One board closes the front of a toy truck's cargo box and is also the back wall of its cab. Datum: outer (cab) face, deck level, centreline.

The box's side walls cover its edges with 4 mm lips, 176 mm apart outside. The roof lies on top at 158 mm. The box floor, 9 mm thick and resting on the deck, comes from behind to within 4 mm of the outer face. The chassis below is 80 mm wide.

Three cab boards plug in from the front with tenons 50 mm wide, 4 mm thick and 5.5 mm long. Two stand upright, 40 to 44 mm off the centreline and centred 50.5 mm up; one lies flat, 101 to 105 mm up, in the middle. Nothing of them may show inside the box. The driver's seat, 79.6 mm wide and 32 mm high, stands on the deck in the middle and is glued to the outer face.

A hand on the roof can send 100 N down through this board. We build 250 trucks a year, for heated rooms.

The tenons set the thickness. They are 5.5 mm long and must stay hidden, so I rout blind mortises 6 mm deep into 9 mm plywood and keep 3 mm behind them. The half millimetre of extra depth lets the cab boards close on their shoulders.

Each mortise is 4.2 mm wide, 0.2 mm more than the tenon. A router leaves round ends. I make the slot just short enough for those ends to hold the tenon's corners, with about 0.1 mm of room along the slot and 0.03 mm across it, so nobody has to square the slots or round the tenons.

The board is 168 x 158 mm. Along its lower edge a rebate 9 mm high and 5 mm deep receives the floor. The 4 mm lip that remains hides the floor's edge and stands on the chassis: 100 N on 80 x 4 mm is 0.3 MPa.

The mortises and outline are cut with the outer face up; the board is then turned over for the rebate. It is painted with the glue faces masked.

The model, in CadQuery:

```python
"""Box front."""

from math import sqrt
import cadquery as cq

SIDES = (-1, 1)  # right, left
SNUG = 0.2
CHASSIS_W = 80
BOX_W = 176
WALL_H = 158
WALL_T = 9
LIP = 4  # what the rebates leave of a wall
CAB_H = 101
TENON_W = 50
TENON_T = 4
TENON_L = 5.5
MORTISE_EXTRA = 0.5


def mortise(thickness):
    """Outline of a routed slot along y, so short that its round ends hold the corners of the tenon."""
    width = thickness + SNUG
    return cq.Sketch().slot(TENON_W + SNUG - sqrt(width ** 2 - thickness ** 2), width, angle=90)


front = cq.Workplane(origin=(-WALL_T, 0, 0)).box(
    WALL_T, BOX_W - 2 * LIP, WALL_H, centered=(False, True, False)
)

# rebate for the floor
rebate = cq.Workplane(origin=(-LIP - WALL_T, 0, 0)).box(
    WALL_T, BOX_W, WALL_T, centered=(False, True, False)
)

# for the cab's sides and roof
mortises = (
    cq.Workplane("YZ")
    .placeSketch(
        *[
            mortise(TENON_T).moved(cq.Location((s * (CHASSIS_W + TENON_T) / 2, CAB_H / 2, 0)))
            for s in SIDES
        ],
        mortise(TENON_T).moved(cq.Location((0, CAB_H + TENON_T / 2, 0), (0, 0, 1), 90)),
    )
    .extrude(-TENON_L - MORTISE_EXTRA)
)

result = front.cut(rebate).cut(mortises)
```
